The right upright of a mirror door's frame, seen from the front. Datum: the middle of its inner rear edge, x outward, z up, depth forward from the rear. Make 200 a year.
- Rails 39 wide and 17 thick meet it above and below a 294 high opening. Their tenons, 5.8 x 21.8 with round ends and 20 long, centre on z = ±167, depth 8.5.
- Glass reaches x = 4; its front lies at depth 4.4.
- A corner ornament at each end of the opening has a flange 4 wide at depth 5–9, running 42 from the corner, plus a 3 mm radius.
- A rear panel is screwed on at x = 10.5, z = ±80, 12 deep, with 2.5 mm screws.
- Two hinges centre on z = ±133, pins at x = 41.5. Their leaves are 40 long, reach in to x = 21.5 and seat at depth 4.5. Screws, 2.5 x 10: x = 29.5 at the centre, 25.5 at 14 above and below.
- Each hinge sees 110 N sideways; the pair carries 113 N down.
- Hands touch the outer front edge.

Nearly everything here is cut from the rear, which suits a router. The stile is oak, 372 x 39 x 17, oiled except where it is glued.

The mortises are 6 x 22 and 21 deep, 1 mm deeper than the tenons so that the shoulders close, with 18 mm of wood left outside them. The glass rebate is 5 wide and 4.4 deep. At both ends of the opening it drops to 9 deep for 51 mm, 46 inside the opening and 5 beyond it, as a seat for the ornament's flange. The seats end 4 mm short of the mortises.

Hinge recesses are 41 long and 4.5 deep, open at the outer edge, with 2 mm corner radii from the cutter. The screws stand 9.5 and 13.5 mm from that edge, about four and five diameters, which guards against splitting. Their pilots go 9 mm below the recess and leave 3.5 mm to the front face. The outer front edge and both ends are rounded to 10 mm.

The model, in CadQuery:

```python
"""Hinge stile."""

import cadquery as cq

WIDTH = 298
BOARD = 11
DOOR_W, DOOR_H, FRAME, DOOR_ROUND = 295, 372, 39, 10
DOOR_T, DOOR_GAP = 17, 1
OPEN_W, OPEN_H = DOOR_W - 2 * FRAME, DOOR_H - 2 * FRAME
MORTISE = 6
MORTISE_L = 22
MORTISE_DEEP = 21
MORTISE_Z = 20  # from the edge of the opening
GLASS_T = 3
GLASS_REBATE = 5
PAD_T = 2
PAD_SQUEEZE = 0.6
GLASS_DEEP = GLASS_T + PAD_T - PAD_SQUEEZE
ROUTED_R = 2  # inside corners of rebates and recesses
BACKING_SCREW = 10.5
STILE_SCREW_Z = (-80, 80)
CORNER_SET = 1  # below the frame's face
FLANGE, FLANGE_L, FLANGE_R = 4, 42, 3  # along both short edges; it lies in a seat of the frame, ahead of the glass
SEAT_L, SEAT_DEEP = FLANGE_L + FLANGE_R + 1, DOOR_T - CORNER_SET - BOARD + FLANGE
HINGE_L = 40
KNUCKLE = 5.5
DOOR_LEAF_W = 20
HINGE_HY = (-14, 0, 14)
DOOR_LEAF_HOLES = list(zip((16, 12, 16), HINGE_HY))
HINGE_X = WIDTH / 2 + 1  # the pins stand outside the case, so that the open door never levers against it
HINGE_Z = (-133, 133)  # from the door's middle
RECESS_L, RECESS_DEEP = HINGE_L + 1, KNUCKLE - DOOR_GAP  # both leaves are sunk in the door
PILOT_25 = 1.8
PILOT_DEEP = 9
PANEL_PILOT_DEEP = 12
HINGE_PILOTS = [(HINGE_X - x - OPEN_W / 2, z + y) for z in HINGE_Z for x, y in DOOR_LEAF_HOLES]
RECESS_X = HINGE_X - DOOR_LEAF_W - (OPEN_W + 1) / 2


def routed(places, width, height, deep):
    """Pockets routed from the rear face, with round corners."""
    return (
        cq.Workplane("XZ")
        .pushPoints(places)
        .rect(width, height)
        .extrude(deep)
        .edges("|Y")
        .fillet(ROUTED_R)
    )


def seats(places):
    """The glass rebate is cut deeper at both ends, for the flanges of the carved corners."""
    return routed(places, 2 * GLASS_REBATE, SEAT_L + GLASS_REBATE, SEAT_DEEP)


def stile(hand):
    """A door stile; the origin is the middle of its inner rear edge, and hand is 1 on the right."""
    body = (
        cq.Workplane("XY")
        .box(FRAME, DOOR_T, DOOR_H)
        .translate((hand * FRAME / 2, -DOOR_T / 2, 0))
        .faces("<Y")
        .edges()
        .filter(lambda e: abs(e.Center().x) > 1)
        .fillet(DOOR_ROUND)
    )
    rebate = routed([(0, 0)], 2 * GLASS_REBATE, OPEN_H + 2 * GLASS_REBATE, GLASS_DEEP)
    mortises = (
        cq.Workplane("YZ")
        .pushPoints([(-DOOR_T / 2, up * (OPEN_H / 2 + MORTISE_Z)) for up in (-1, 1)])
        .slot2D(MORTISE_L, MORTISE, 90)
        .extrude(hand * MORTISE_DEEP)
    )
    pilots = (
        cq.Workplane("XZ")
        .pushPoints([(hand * BACKING_SCREW, z) for z in STILE_SCREW_Z])
        .circle(PILOT_25 / 2)
        .extrude(PANEL_PILOT_DEEP)
    )
    return (
        body.cut(rebate)
        .cut(seats([(0, up * (OPEN_H + GLASS_REBATE - SEAT_L) / 2) for up in (-1, 1)]))
        .cut(mortises)
        .cut(pilots)
    )


recesses = routed([(RECESS_X + FRAME / 2, z) for z in HINGE_Z], FRAME, RECESS_L, RECESS_DEEP)
hinge_pilots = (
    cq.Workplane("XZ", origin=(0, -RECESS_DEEP, 0))
    .pushPoints(HINGE_PILOTS)
    .circle(PILOT_25 / 2)
    .extrude(PILOT_DEEP)
)

result = stile(1).cut(recesses).cut(hinge_pilots)
```
